- A small free-running wheel turns on one 608 ball bearing: 8 mm bore, 22 mm outside, 7 mm wide. The bearing drops into the wheel's hub from the inboard side, and this part stops it from coming out again.
- All sizes are about the wheel's axis. The hub's inboard face is 35 mm across and level with the bearing's face.
- The hub has three pilot holes for 2.2 mm tapping screws, equally spaced on a 28.5 mm circle and 9 mm deep.
- The 10 mm axle passes through the middle and doesn't turn. The bearing's inner ring must stay free too.
- Inboard of the hub's face, 11 mm is open before the robot's body, screw heads included.
- Axial load: 111 N, from a sideways push on the tread.
- Four a year.

Only the bearing's outer ring may be touched, because this part turns with the wheel while the inner ring and axle stand still. A flat ring with a 19.5 mm bore covers the outer ring by 1.25 mm all round, and clears the 10 mm axle by almost 5 mm.

The outside is 36 mm, which leaves about 2.5 mm of metal beyond the three 2.6 mm screw holes.

The push of 111 N comes to 37 N a screw on average. It also tilts the wheel and loads one side more, which needs a test. With 9.5 mm screws, 2.5 mm sheet leaves 7 mm in the plastic hub. Plate and screw heads together take 4.3 mm of the 11 mm that is open.

It is laser-cut from 5052-H32 and tumbled. It has no bends or threads, and stays bright.

The model, in build123d:

```python
"""Bearing keeper."""

import math
from build123d import *

SHEET = 2.5
KEEPER_D = 36
KEEPER_BORE = 19.5
KEEPER_PCD = 28.5
KEEPER_HOLE = 2.6


def ring_of(pcd, count=4, start=45):
    return [(pcd / 2 * math.cos(a), pcd / 2 * math.sin(a)) for a in (math.radians(start + 360 * k / count) for k in range(count))]


with BuildPart() as keeper:
    with BuildSketch():
        Circle(KEEPER_D / 2)
        Circle(KEEPER_BORE / 2, mode=Mode.SUBTRACT)
        with Locations(*ring_of(KEEPER_PCD, 3, 0)):
            Circle(KEEPER_HOLE / 2, mode=Mode.SUBTRACT)
    extrude(amount=SHEET)

result = keeper.part
```
